We need the front face of a workshop machine's cabinet, 100 a year. It closes the front and both front corners.

Heights are from the floor, sideways positions from the middle. The controls all lie to the right, seen from the front.
- It lies on two frame tubes, at heights 88 to 120 and 748.5 to 780, and two posts, 514 to 546 out.
- The deck above is 1200 wide with corners of radius 50; its underside is at 780. Side panels begin 50 behind the front. Casters need the lowest 82 free.
- A recess box opens through it: 800 wide, centred, height 155 to 455.
- The buyer's controls: four 22 mm buttons (22.3 holes) at 310, 370, 430 and 490, height 548.
- A panel on four 4.5 holes, 230 square, about 400 / 633.
- A switch at 325 / 679: a 10 hole amid four of 4.5 on 48 square.
- A switch at 475 / 679: a 22.3 hole, with 5.5 holes on 38 and 52 square.

Only knocks load it. Indoors, in view.

One sheet can make the face and both corners, so the only seams are the two where the side panels begin. I take 1.21 mm DC01: it welds to the frame, and the tubes behind it give the stiffness.

The flat blank is about 1255 x 698: 1100 of straight face and two quarter turns of 78. A laser cuts the outline, the recess and every control hole in one go, so no hole needs a jig and 100 a year need no press tool. The corners are then rolled to 50 outside, in line with the deck. Each ends where its arc ends, with no straight leg, and butts against the side panel; the seam is welded and ground. Powder follows after welding.

One snag comes with the given positions. The panel's upper holes lie at height 748, where the top tube begins, and its right-hand ones at 515, over a post. With screws through plain 4.5 holes, three of the four would have no room for nuts behind them, and the panel couldn't be fastened. So these four holes are 4 instead of the 4.5 asked for, and take M4 clinch studs, pressed in from behind after the corners are rolled and before the skin is welded on. Their heads lie flush, so the tubes don't matter, and the panel's nuts go on in front. Caps keep the powder off their threads. The model below has the holes for the studs, which are bought.

The model, in build123d:

```python
"""Front skin. Z = 0 is the floor and X = 0 the middle, with +X to the right seen from the front; the face lies at Y = -500."""

import math
from build123d import *

PITCH = {2.5: 0.45, 3: 0.5, 4: 0.7, 5: 0.8, 6: 1, 8: 1.25, 10: 1.5, 12: 1.75}
ADD, CUT = Mode.ADD, Mode.SUBTRACT
NORTH = (0, 1, 0)


def both(v, middle=0):
    return middle - v, middle + v


def outline(*corners):
    """A closed sketch through corners (u, v) or (u, v, radius)."""
    points, turns = [Vector(c[0], c[1]) for c in corners], []
    for k, (p, c) in enumerate(zip(points, corners)):
        if len(c) < 3 or not c[2]:
            turns.append((p, None, p))
            continue
        a, b = (points[k - 1] - p).normalized(), (points[(k + 1) % len(points)] - p).normalized()
        half = math.radians(a.get_angle(b)) / 2
        leg = c[2] / math.tan(half)
        turns.append((p + a * leg, p + (a + b).normalized() * (c[2] / math.sin(half) - c[2]), p + b * leg))
    with BuildSketch() as sketch:
        with BuildLine():
            for (start, middle, end), (following, _, _) in zip(turns, turns[1:] + turns[:1]):
                if middle is not None:
                    ThreePointArc(start, middle, end)
                if (following - end).length > 1e-6:
                    Line(end, following)
        make_face()
    return sketch.sketch


def prism(sketch, start, end, plane=Plane.XY, mode=ADD):
    """Extrudes a sketch between two heights over a plane."""
    extrude(plane.offset(start) * sketch, end - start, dir=plane.z_dir, mode=mode)


def oblong(us, vs, r=0):
    return outline((us[0], vs[0], r), (us[1], vs[0], r), (us[1], vs[1], r), (us[0], vs[1], r))


def block(xs, ys, zs, r=0, mode=ADD):
    prism(oblong(xs, ys, r), *zs, mode=mode)


def aimed(spot, way):
    """A place whose Z points that way."""
    return Plane(spot, z_dir=way).location


def holes(part, spots, way, d, depth, tap=False, blind=False, ream=False, counterbore=None, countersink=0, fine=0):
    """Drills at each spot. A tapped hole is drawn at its major diameter; a blind one goes on to the drill's point."""
    pitch = (fine or PITCH[d]) if tap else 0
    core = round(d - pitch + 0.01, 1) if tap else d
    drilled = depth + (1.5 * pitch + 0.2 if tap and blind else 0)
    section = [(0, 0)]
    if counterbore:
        section += [(counterbore[0] / 2, 0), (counterbore[0] / 2, -counterbore[1]), (d / 2, -counterbore[1])]
    else:
        section += [(countersink / 2, 0), (d / 2, (d - countersink) / 2)] if countersink else [(d / 2, 0)]
    section += [(d / 2, -depth)] + ([(core / 2, -depth), (core / 2, -drilled)] if drilled > depth else [])
    cutter = Solid.revolve((Plane.XZ * outline(*section, (0, -drilled - 0.3 * core * blind))).face(), 360, Axis.Z)
    with Locations(*[aimed(spot, -Vector(way)) for spot in spots]):
        add(cutter, mode=CUT)
    row = dict(spots=[tuple(s) for s in spots], way=tuple(way), d=d, pitch=pitch, core=core, depth=depth, drilled=drilled, tap=tap, blind=blind, ream=ream, counterbore=counterbore, countersink=countersink)
    part.holes = [*part.holes, row]


def finished(part):
    """The solid, with its hole table and its threads."""
    solid = part.part
    solid.holes = part.holes
    solid.threads = [
        {"male": False, "d": row["d"], "pitch": row["pitch"], "from": list(spot), "to": list(Vector(spot) + Vector(row["way"]) * row["depth"])}
        for row in solid.holes if row["tap"] for spot in row["spots"]]
    return solid


def folded(path, t, r):
    """The section of a bent sheet: path is one of its faces, the metal lies to the left, r is the inside radius."""
    points = [Vector(*p) for p in path]
    ways = [(b - a).normalized() for a, b in zip(points, points[1:])]
    near, far = [], []
    for p, a, b in zip(points, ways[:1] + ways, ways + ways[-1:]):
        turn, left = a.cross(b).Z, Vector(-(a + b).Y, (a + b).X)
        radii = (0, 0) if abs(turn) < 1e-6 else (r + t, r) if turn > 0 else (r, r + t)
        near.append((p.X, p.Y, radii[0]))
        far.append((*tuple(p + left * (t / (1 + a.dot(b))))[:2], radii[1]))
    return outline(*near, *far[::-1])


WIDTH, DEPTH, CORNER = 1200, 1000, 50
CASTER_H, DECK, DECK_T, SKIN = 82, 785, 4.76, 1.21
HALF_W, HALF_D = WIDTH / 2, DEPTH / 2
FRAME_TOP = DECK - DECK_T
RECESS_W = 800
RECESS_Z = (155, 455)
BUTTON_D, BUTTON_PITCH, BUTTON_Z = 22.3, 60, 548  # IEC 60947-5-1 panel holes
PANEL_X, PANEL_Z, PANEL_SQUARE, SWITCH_Z, SWITCH_APART = 400, 633, 230, 679, 150


def skin_wrap():
    """One face of the cabinet with its two rolled corners."""
    path = [(-HALF_W, CORNER - HALF_D), (-HALF_W, -HALF_D), (HALF_W, -HALF_D), (HALF_W, CORNER - HALF_D)]
    prism(folded(path, SKIN, CORNER - SKIN), CASTER_H, FRAME_TOP)


def on_skin(xs, zs):
    return [(x, -HALF_D, z) for x in xs for z in zs]


left, right = both(SWITCH_APART / 2, PANEL_X)
with BuildPart() as part:
    part.holes = []
    skin_wrap()
    block(both(RECESS_W / 2), both(SKIN, -HALF_D), RECESS_Z, mode=CUT)
    buttons = on_skin([PANEL_X + BUTTON_PITCH * (k - 1.5) for k in range(4)], [BUTTON_Z])
    holes(part, buttons + on_skin([right], [SWITCH_Z]), NORTH, BUTTON_D, SKIN)
    holes(part, on_skin([left], [SWITCH_Z]), NORTH, 10, SKIN)
    holes(part, on_skin(both(24, left), both(24, SWITCH_Z)), NORTH, 4.5, SKIN)
    # the panel's holes take M4 clinch studs with flush heads, as frame tubes lie behind three of them
    holes(part, on_skin(both(PANEL_SQUARE / 2, PANEL_X), both(PANEL_SQUARE / 2, PANEL_Z)), NORTH, 4, SKIN)
    holes(part, [spot for half in (19, 26) for spot in on_skin(both(half, right), both(half, SWITCH_Z))], NORTH, 5.5, SKIN)

result = finished(part)
```
